In a hand-strength exercise the palm rests on a fixed upright post while the fingers draw a parallel sliding bar toward it. The bare post is too thin for the palm and needs a grip.

Heights are from the tabletop:

- The post is 16 mm in diameter and smooth, but for a 6 mm hole that crosses it at 106 mm. No cord runs through the hole in this post, so the grip may cover it. Two 8 mm rods cross it, at 30 and 177 mm.
- At its nearest the bar's axis comes to 23 mm from the post's axis. The bar is 18 mm in diameter between 55 and 153 mm, and widens to 24 mm at 47 and 161 mm. The grip must never touch it.
- The palm pushes with about 27 N. The grip must not turn or slip.
- It is wiped with disinfectant every day.

Two go into each table, so 300 a year.

The sliding bar sets the size. At its nearest its surface is 23 - 9 = 14 mm from the post's axis. A grip of 25 mm diameter reaches 12.5 mm and leaves 1.5 mm.

The bar widens toward both ends, so the grip ends about where that begins. It is 102 mm long, enough for a palm, and stands from 53 to 155 mm. Its 1.5 mm chamfers add room beside the bar's tapers and take the sharp edge from the hand.

The bore is 16.1 mm, which leaves a thin gap for adhesive on the 16 mm post; no screw then shows or catches the skin.

It is aluminium bar, worked on the lathe. The hole is drilled under size and then reamed to 16.1 mm right through from one end; holes from both ends would meet with a step, and the post has only 0.05 mm of room all round. A powder coat gives a surface that can be wiped. The bore is plugged while it is coated, because a coat of 0.06 mm or more would close the gap and keep the grip off the post.

The part in FreeCAD (millimetres):

```python
"""Frame grip. Z = 0 is its lower end, 53 mm above the tabletop."""

import FreeCAD as App
import Part
from FreeCAD import Vector

FRAME_POST = (16, 188)
FRAME_GRIP = (25, 102)


def rod(d, length, edge=0.5, bore=0):
    body = Part.makeCylinder(d / 2, length)
    rims = [e for e in body.Edges if isinstance(e.Curve, Part.Circle)]
    body = body.makeChamfer(edge, rims)
    if bore > 0:
        body = body.cut(Part.makeCylinder(bore / 2, length + 2, Vector(0, 0, -1)))
    return body


grip = rod(*FRAME_GRIP, 1.5, FRAME_POST[0] + 0.1)

result = grip
Part.show(result)
```
